This is the fixed half of the hinge on which a drone's rotor arm folds down; take the centre of the joint face as datum, x outward along the arm and z up. Behind it, a frame corner offers a slit bore of 44 mm, 33 mm deep, with its mouth at x = −43 and two M6 pinch bolts crossing at x = −58, z = ±23; in front come the arm's 58 mm round face and its knuckle, 26 mm wide over the bush flanges, on an 8 mm cross pin at x = 0, z = −35, while a latch lever with cheeks 12.6 mm apart turns on a 6 mm pin at x = −14, z = 40. The rotor lifts with up to 360 N at x = 595, a 13 mm bundle of leads passes through the middle, and 1,200 are needed a year for outdoor use in fertiliser dust.

Lift gives 360 N × 0.638 m = 230 N·m where the part enters the corner. A spigot of 43.96 mm with a 32 mm bore has a section modulus of 6,000 mm³ there, so it sees 38 MPa. The bore leaves ample room for the leads.

I mill it from 7075-T6 and anodise it. The barrel is 58 mm across, to match the arm's face. Lift presses the upper part of this face and pulls on the pin below with about 3.3 kN. Two ears, each 10.9 mm thick, share that: 1,670 / (8 × 10.9) = 19 MPa in the pin holes. They stand 26.2 mm apart, which leaves the knuckle 0.2 mm of play.

Above, a 12 mm lug carries the lever's pin. The pinch bolts lie in two grooves across the spigot, so it can neither turn nor pull out. Inner corners have 4.5 mm radii for the cutter.

The part in build123d (millimetres):

```python
"""Hinge root. The fixed half: a spigot for the corner, two ears below for the hinge pin, a lug above for the lever."""

import math
from build123d import *

CORNER_FACE = 30
SOCKET_D = 44
SOCKET_DEPTH = 33
SOCKET_PLAY = 0.04
PINCH_AT = 15
PINCH_Z = 23
PINCH_HOLE = 6.4
HINGE_OUT = 73
BARREL_D = 58
ROOT_BORE = 32
PIN_Z = -35
PIN_D = 8
KNUCKLE_R = 8
EAR_GAP = 26.2
EARS_W = 48
LUG_W, LUG_BACK, CUTTER_R = 12, -24, 4.5
LEVER_X = -14
LEVER_Z = 40
LEVER_PIN_D = 6
Y = Vector(0, 1, 0)
BOTH = (1, -1)


def outline(*points):
    """A flat face through points (x, y) or (x, y, corner radius)."""
    if sum(a[0] * b[1] - b[0] * a[1] for a, b in zip(points, points[1:] + points[:1])) < 0:
        points = points[::-1]
    face = Face(Wire.make_polygon([p[:2] for p in points]))
    for x, y, radius in (p for p in points if len(p) == 3):
        face = face.fillet_2d(radius, [face.vertices().sort_by_distance((x, y, 0))[0]])
    return face


def mirrored(*half):
    """The right half of an outline, completed about x = 0."""
    return (*half, *((-p[0], *p[1:]) for p in half[::-1]))


def turned(*profile, at=Location(), mode=Mode.ADD):
    """Revolves a profile of (radius, z) about the z axis of a place."""
    add(at * Solid.revolve(Plane.XZ * outline(*profile), 360, Axis.Z), mode=mode)


def rod(at, along, d, length, mode=Mode.ADD):
    add(Solid.make_cylinder(d / 2, length, Plane(origin=at, z_dir=along)), mode=mode)


def drilled(at, along, d, depth):
    rod(at, along, d, depth, Mode.SUBTRACT)


def round_off(sketch, radius, *points):
    """Rounds the sketch's corners nearest to the points."""
    fillet([sketch.vertices().sort_by_distance((*p, 0))[0] for p in points], radius)


ROOT_BACK = CORNER_FACE - HINGE_OUT
SPIGOT_END = ROOT_BACK - SOCKET_DEPTH + 1
LUG_R, LUG_BASE = 7, 30


def barrel_foot(y, sign):
    """Where an upright face at y meets the barrel."""
    return y, sign * math.sqrt((BARREL_D / 2) ** 2 - y**2)


with BuildPart() as part:
    with BuildSketch(Plane.YZ.offset(LUG_BACK)) as section:
        Circle(BARREL_D / 2)
        add(outline(*mirrored((LUG_W / 2, 0), (LUG_W / 2, LEVER_Z + LUG_R))))
        add(outline(*mirrored((EARS_W / 2, PIN_Z - KNUCKLE_R), (EARS_W / 2, 0))))
        round_off(section, CUTTER_R, *(barrel_foot(k * w / 2, sign) for k in BOTH for w, sign in ((LUG_W, 1), (EARS_W, -1))))
        add(outline(*mirrored((EAR_GAP / 2, -50), (EAR_GAP / 2, -21.5, CUTTER_R))), mode=Mode.SUBTRACT)
    extrude(amount=KNUCKLE_R - LUG_BACK)
    with BuildSketch(Plane.XZ) as side:
        add(outline((LUG_BACK, PIN_Z - KNUCKLE_R), (0, PIN_Z - KNUCKLE_R), (0, PIN_Z), (KNUCKLE_R, PIN_Z), (KNUCKLE_R, PIN_Z + 3), (3.5, PIN_Z + KNUCKLE_R), (0, PIN_Z + KNUCKLE_R),
                    (0, LUG_BASE), (LEVER_X + LUG_R - 2, LEVER_Z + LUG_R, LUG_R), (LEVER_X - LUG_R, LEVER_Z + LUG_R, LUG_R), (LEVER_X - LUG_R, LUG_BASE), (LUG_BACK, LUG_BASE)))
        with Locations((0, PIN_Z)):
            Circle(KNUCKLE_R)
    extrude(amount=BARREL_D, both=True, mode=Mode.INTERSECT)
    r = (SOCKET_D - SOCKET_PLAY) / 2
    turned((0, SPIGOT_END), (r - 1, SPIGOT_END), (r, SPIGOT_END + 1), (r, ROOT_BACK), (BARREL_D / 2, ROOT_BACK), (BARREL_D / 2, LUG_BACK), (0, LUG_BACK), at=Rot(0, 90, 0))
    r = ROOT_BORE / 2
    turned((0, SPIGOT_END), (r + 1, SPIGOT_END), (r, SPIGOT_END + 1), (r, -1), (r + 1, 0), (0, 0), at=Rot(0, 90, 0), mode=Mode.SUBTRACT)
    drilled((0, -30, PIN_Z), Y, PIN_D, 60)
    drilled((LEVER_X, -30, LEVER_Z), Y, LEVER_PIN_D, 60)
    for k in BOTH:  # the corner's pinch bolts lie in these grooves, and key it
        drilled((PINCH_AT - HINGE_OUT, -30, k * PINCH_Z), Y, PINCH_HOLE, 60)

result = part.part
```
